Two keys under the foot of a CNC rotary table, 119 mm apart in line with its spindle, square it to the bed of the machining centre; this is one of them, and 2,400 are needed a year. It sits in a groove 14 mm wide and 4 mm deep in the cast-iron sole, which has an M5 thread 8.5 mm deep in its roof, and it reaches down into the bed's 14 mm T-slot while the sole lies flat on the bed. T-bolts hold the table and take the cutting forces, so the key only has to guide it with very little play, each time it is pushed along a slot that has seen chips and coolant.

Groove and T-slot are both 14 mm wide, so one plain prism fits the two. It is 13.99 mm wide: with the keys 119 mm apart, 0.01 mm of play lets the table turn by 0.01/119 rad, or 17 arcseconds. Of its 8 mm height, 4 mm fill the groove and 4 mm stand in the slot. It is 20 mm long. All its outer edges have chamfers of 0.5 mm: with only 0.005 mm to spare on each side, hard sharp edges would catch on the mouth of the T-slot and shave it, and any radius in the groove's corners would keep the key off the roof. The chamfers clear a radius of up to 0.5 mm there, and leave 3.5 mm of flank in the groove and 3.5 mm in the slot.

The screw comes from below, where the bed must not touch it. A counterbore 5.2 mm deep takes the 5 mm head of an M5 screw and leaves 2.8 mm of steel under it, so a 10 mm screw gets 7.2 mm into the foot's thread.

C45 bar is milled to shape, then hardened, because chips in the slot would score soft flanks. The flanks are ground last, since hardening moves the steel by more than the 0.01 mm that matters.

The model, in OpenSCAD:

```openscad
// Guide key.

$fn = 96;

KEY_W = 14;
KEY_H = 8;
KEY_L = 20;
KEY_PLAY = 0.01;
CHAMFER = 0.5;  // on all outer edges, to enter the T-slot and clear the groove's corners

// Counterbored clearance hole for an M5 screw, sunk from the underside
CLEAR = 5.5;
COUNTERBORE = 9.5;
SUNK = 5.2;

eps = 0.01;

module key_hole() {
    translate([0, 0, -eps])
        cylinder(d = CLEAR, h = KEY_H + 2 * eps);
    translate([0, 0, -eps])
        cylinder(d = COUNTERBORE, h = SUNK + eps);
}

module key() {
    difference() {
        // Three boxes, each full size along one axis only, span the chamfers
        hull()
            for (cut = [[0, 1, 1], [1, 0, 1], [1, 1, 0]])
                translate([0, 0, KEY_H / 2])
                    cube([KEY_W - KEY_PLAY, KEY_L, KEY_H] - 2 * CHAMFER * cut, center = true);
        key_hole();
    }
}

key();
```
